Behind the patient's heel, this piece joins the foot support of a knee exerciser to the pivot that lets the foot turn.

Datum is the pivot axis, measuring up toward the toes.
- On the heel side lies an index ring, 44 mm across. Two M4 screws from the sole side hold it, at 13.5 mm left and right of the axis. An 8 mm shoulder screw passes through the axis.
- On the sole side a flat steel support lies against the piece from 20 mm upward. It has two M4 threads, 10 mm each side of centre and 29 mm up. Fitters must be able to set the support up to 9 mm higher. The 9 mm washers of these screws need a flat seat clear of the ring.

The foot pushes 150 N toward the heel side, 130 mm up with the support at its lowest. Disinfectant is likely. We build 600 a year.

Everything attaches to two parallel faces, so a flat plate is enough. I laser-cut it from 8 mm 6061-T6, mill the slots and anodise it.

It is 38 mm wide, half-round about the pivot, and reaches 44 mm up, which gives 24 mm of contact with the support. Two 4.4 mm slots, their end centres 29 and 38 mm up, provide the 9 mm of setting. The washers clear the ring by about 4 mm.

Thickness follows from bending at the slots. With the support set highest, the load has a 110 mm lever about their lower ends: 150 N x 110 mm = 16.5 N m. The slots leave 29.2 mm of width, or 311 mm³, so the stress is 53 MPa.

An 8.1 mm hole passes the shoulder screw, and two 4.2 mm holes take the ring's screws.

The model, in FreeCAD:

```python
"""Foot carrier."""

import math
import FreeCAD as App
import Part
from FreeCAD import Vector

SIDES = (-1, 1)
RING_PIN_R = 13.5
CARRIER_T, CARRIER_HALF, CARRIER_TOP, CARRIER_SLOT = 8, 19, 44, (10, 29, 38)


def carrier_face():
    half, top, r = CARRIER_HALF, CARRIER_TOP, 4
    middle = r * (1 - math.cos(math.radians(45)))
    edges = [
        Part.Arc(Vector(-half, 0, 0), Vector(0, -half, 0), Vector(half, 0, 0)).toShape(),
        Part.LineSegment(Vector(half, 0, 0), Vector(half, top - r, 0)).toShape(),
        Part.Arc(Vector(half, top - r, 0), Vector(half - middle, top - middle, 0), Vector(half - r, top, 0)).toShape(),
        Part.LineSegment(Vector(half - r, top, 0), Vector(r - half, top, 0)).toShape(),
        Part.Arc(Vector(r - half, top, 0), Vector(middle - half, top - middle, 0), Vector(-half, top - r, 0)).toShape(),
        Part.LineSegment(Vector(-half, top - r, 0), Vector(-half, 0, 0)).toShape(),
    ]
    return Part.Face(Part.Wire(edges))


def carrier_slots():
    x, low, high = CARRIER_SLOT
    r = 4.4 / 2
    slots = []
    for s in SIDES:
        left, right = s * x - r, s * x + r
        edges = [
            Part.Arc(Vector(left, low, 0), Vector(s * x, low - r, 0), Vector(right, low, 0)).toShape(),
            Part.LineSegment(Vector(right, low, 0), Vector(right, high, 0)).toShape(),
            Part.Arc(Vector(right, high, 0), Vector(s * x, high + r, 0), Vector(left, high, 0)).toShape(),
            Part.LineSegment(Vector(left, high, 0), Vector(left, low, 0)).toShape(),
        ]
        slots.append(Part.Face(Part.Wire(edges)))
    return slots


CARRIER_BORES = [((0, 0), 8.1), ((-RING_PIN_R, 0), 4.2), ((RING_PIN_R, 0), 4.2)]

part = carrier_face().extrude(Vector(0, 0, CARRIER_T))
for slot in carrier_slots():
    part = part.cut(slot.extrude(Vector(0, 0, CARRIER_T)))
for (x, y), d in CARRIER_BORES:
    part = part.cut(Part.makeCylinder(d / 2, CARRIER_T + 2, Vector(x, y, -1)))

result = part
Part.show(result)
```
